A latch cradle, 9.53 thick, swings about 41° on a fixed pin of 14.95 diameter, and must stay midway between two plates that stand 88 apart. Design the piece that fills the pin on either side of it, 800 a year. The cradle's own bush has an outside diameter of 17 and lies 0.8 below its face, and a tie pin of 9.95 runs parallel to the axis at a distance of 22. On one side of the cradle the handle's return spring, 10 in outside diameter, crosses the axis at a distance of 18; the side load is only what stray friction gives.

Each side has 44 − 4.77 = 39.2 to fill. A loose tube does it with no fastening. I make it 39.0 long, so the cradle keeps 0.2 of play on each side and cannot bind.

The end must press on the cradle's steel face and not drop onto the sunken bush, so the outside has to exceed 17. At 20, with a 0.4 chamfer, a ring about 1 wide remains in contact. The tie pin would allow a diameter of 34, but the return spring only 2 × (18 − 5) = 26. At 20 the tube clears the spring by 3, and more would only add weight. The bore is 15.5, loose on the pin, since the tube guides nothing radially.

There is no load to speak of, so free-cutting steel, turned from bar and zinc-plated, is the cheapest choice.

The model, in build123d:

```python
"""Cradle spacer."""

import math
from build123d import *

PLATE_6 = 9.53
MECH_IN = 44
LINK_T = PLATE_6
CRADLE_PIN_D = 15


def xy(z, at=(0, 0, 0)):
    return Plane((-at[0], -at[1], z - at[2]), x_dir=(1, 0, 0), z_dir=(0, 0, 1))


def outline(plane, points):
    """A closed outline; a point's third value is the radius of that corner."""
    if sum(a[0] * b[1] - a[1] * b[0] for a, b in zip(points, [*points[1:], points[0]])) < 0:
        points = points[::-1]
    corners = []
    for before, here, after in zip([points[-1], *points], points, [*points[1:], points[0]]):
        p = Vector(here[:2])
        if len(here) < 3 or not here[2]:
            corners.append([p])
            continue
        a, b = (Vector(before[:2]) - p).normalized(), (Vector(after[:2]) - p).normalized()
        half = math.acos(a.dot(b)) / 2
        leg = here[2] / math.tan(half)
        corners.append([p + a * leg, p + (a + b).normalized() * (here[2] / math.sin(half) - here[2]), p + b * leg])
    edges = []
    for here, after in zip(corners, [*corners[1:], corners[0]]):
        if len(here) == 3:
            edges.append(Edge.make_three_point_arc(*here))
        if (after[0] - here[-1]).length > 1e-6:
            edges.append(Edge.make_line(here[-1], after[0]))
    return plane * Face(Wire(edges))


def disc(plane, d, at=(0, 0)):
    return plane * Pos(*at) * Face(Wire.make_circle(d / 2))


def steps(start, lengths, lead=0.4):
    """Half the section of a turned piece along z: (diameter, z where it ends), with both ends chamfered."""
    points, z = [], start
    for d, end in lengths:
        points += [(d / 2, z), (d / 2, end)]
        z = end
    first, last = points[0][0], points[-1][0]
    return outline(Plane.XZ, [(0, start), (first - lead, start), (first, start + lead), *points[1:-1], (last, z - lead), (last - lead, z), (0, z)])


def cut(sketch, depth, **options):
    extrude(sketch, depth, mode=Mode.SUBTRACT, **options)


def drill(plane, d, points, depth):
    cut([disc(plane, d, point) for point in points], depth)


outside = 20
bore = CRADLE_PIN_D + 0.5
length = MECH_IN - LINK_T / 2 - 0.2

with BuildPart() as ring:
    revolve(steps(0, [(outside, length)]))
    drill(xy(0), bore, [(0, 0)], length)

result = ring.part
```
